Needed: an upright panel that carries lamp ballasts and other electronics in a robot's tower, and shields them from a mist unit on its inner side. Two are used, left and right, with slightly different equipment. Heights are from the lower plate, sideways sizes from the panel's middle, in mm.

- It stands between plates 602 apart. The lower one has 4 mm pins at ±38, the upper one 4.5 holes at ±24, all 127 from the tower's axis.
- Nothing may come nearer the axis than 110. A post limits the width to 54 on one side, and on the opposite side for the other panel.
- Three ballasts, M3 holes 138 apart vertically: two centred at ±25, height 114; one at 0, height 284.
- At height 423: a circuit board (M3, ±45 by ±53) or a router (M3, ±42).
- 80 mm fan at height 529, M4 holes on a 71.5 square.
- About 1 kg in all. 400 a year.

A C-shaped panel does this with two bends. The tray is 104 mm wide, 2 mm clear of the post, with its inner face 116 mm from the axis. A 19 mm flange at each end reaches outward to the pins and screws. Both the flanges and the equipment face away from the mist.

I use 2 mm galvanised sheet, laser-cut and bent. It needs no further coating and stays stiff over 602 mm with about 1 kg on it.

The post stands on opposite sides for the two panels, so a symmetrical tray fits both places. It has the holes for the board and for the router, and one part number covers left and right. Each panel leaves one set unused, two holes behind the board or four round the router. Open, they would let mist through to the electronics, so I have them covered with aluminium tape on the inner face before the tray goes into the tower.

All equipment goes on from outside, so the web takes pressed-in nuts: 4.2 mm holes for M3 and 5.4 mm for M4. Only the board's four holes take pressed-in M3 standoffs instead, 10 mm long, which keep its solder side 8 mm off the steel. A 76 mm opening lets the fan breathe. The lower flange has 4.4 mm holes that drop over the pins. The upper one has M4 nuts, and two screws from above hold the tray.

The tray is 601.5 ±0.5 mm tall, so it never exceeds the 602 mm between the plates. A tray drawn at the full 602 mm and bent 0.5 mm too long would bow or keep the upper plate from seating. The screws draw the tray up by 1 mm at most, and it stays on its pins.

The part in build123d (millimetres):

```python
"""Gear tray. A dry panel for three ballasts, a fan and a board or the router.

The origin is on the tower's axis, level with the top of the lower plate, and the panel stands toward -y.
The heights in BALLASTS, CONTROL_PCB_Z and FAN_Z count from the ground under the robot, 286 below that plate's top.
"""

from build123d import *

FLOOR_Z = 65
FLOOR_T = 6
PILLAR_L = 102
BRIDGE_T = 6
DECK_T = 5
FLOOR_TOP = FLOOR_Z + FLOOR_T
BRIDGE_Z = FLOOR_TOP + PILLAR_L
DECK_Z = BRIDGE_Z + BRIDGE_T + PILLAR_L
DECK_TOP = DECK_Z + DECK_T
SHEET = 2  # brackets, bent on a radius of one thickness
POST_L = 602
DOWEL_D = 4
TRAY_R = 116
TRAY_W = 104
TRAY_H = POST_L - 0.5  # made to ±0.5, so it is never taller than the gap between the plates
TRAY_FOOT_R = 127
BALLASTS, BALLAST_HOLES = [(-25, 400), (25, 400), (0, 570)], [(0, -69), (0, 69)]
CONTROL_PCB_Z = 709
CONTROL_PCB_HOLES = [(x, y) for x in (-45, 45) for y in (-53, 53)]
ROUTER_HOLES = [(-42, 0), (42, 0)]  # board or router: the unused set is taped over on the inner face
FAN_Z, FAN_HOLES = 815, [(x * 71.5 / 2, y * 71.5 / 2) for x in (-1, 1) for y in (-1, 1)]  # 80 mm fan frame
CLINCH = {3: 4.2, 4: 5.4, 5: 6.4}  # holes for self-clinching nuts and standoffs


def shifted(points, *centres):
    return [(x + u, y + v) for u, v in centres for x, y in points]


def above(points, z):
    return [Pos(x, y, z) for x, y in points]


def facing(bearing, r, z, x=0):
    """A place whose own z looks outward at that bearing, and whose own y looks up."""
    return Rot(0, 0, bearing) * Pos(x, -r, z) * Rot(90, 0, 0)


def on(places, points, z):
    return [place * Pos(x, y, z) for place in places for x, y in points]


def outline(points):
    """A polygon; a third number rounds that corner."""
    with BuildSketch() as sketch:
        Polygon(*[p[:2] for p in points], align=None)
        for p in points:
            if len(p) > 2:
                fillet(sketch.vertices().sort_by_distance((p[0], p[1], 0))[0], p[2])
    return sketch.sketch


def inset(points, depth):
    """The open line that runs at this depth to the left of the given one, with its radii to suit."""
    ways = [Vector(b[0] - a[0], b[1] - a[1]).normalized() for a, b in zip(points, points[1:])]
    line = []
    for p, u, v in zip(points, [ways[0], *ways], [*ways, ways[-1]]):
        step = Vector(-u.Y - v.Y, u.X + v.X) * depth / (1 + u.dot(v))
        radius = [p[2] - depth * (1 if u.cross(v).Z > 0 else -1)] if len(p) > 2 else []
        line.append((p[0] + step.X, p[1] + step.Y, *[r for r in radius if r > 0.01]))
    return line


def strip(points, t, r=None):
    """The section of a bent sheet that lies to the left of the line, with this inside radius."""
    r = r or t
    turns = [(b[0] - a[0]) * (c[1] - b[1]) - (b[1] - a[1]) * (c[0] - b[0]) for a, b, c in zip(points, points[1:], points[2:])]
    face = [points[0], *[(*p, r + t * (turn > 0)) for p, turn in zip(points[1:], turns)], points[-1]]
    return outline([*face, *reversed(inset(face, t))])


def drill(places, d, depth=None):
    """Holes in the part that is being built."""
    with Locations(*places):
        Hole(d / 2, depth)


TRAY_DOWELS, TRAY_SCREWS = ([(x, -TRAY_FOOT_R) for x in (-half, half)] for half in (38, 24))

face, toe = facing(0, TRAY_R + SHEET, -DECK_TOP), -TRAY_FOOT_R - 8
with BuildPart() as part:
    with BuildSketch(Plane.YZ):
        add(strip([(toe, 0), (-TRAY_R, 0), (-TRAY_R, TRAY_H), (toe, TRAY_H)], SHEET))
    extrude(amount=TRAY_W / 2, both=True)
    drill([face * Pos(0, FAN_Z)], 76, 3)
    drill(on([face], [*shifted(BALLAST_HOLES, *BALLASTS), *shifted(CONTROL_PCB_HOLES + ROUTER_HOLES, (0, CONTROL_PCB_Z))], 0), CLINCH[3], 3)
    drill([*on([face], shifted(FAN_HOLES, (0, FAN_Z)), 0), *above(TRAY_SCREWS, TRAY_H)], CLINCH[4], 3)
    drill(above(TRAY_DOWELS, 0), DOWEL_D + 0.4, 3)

result = part.part
```
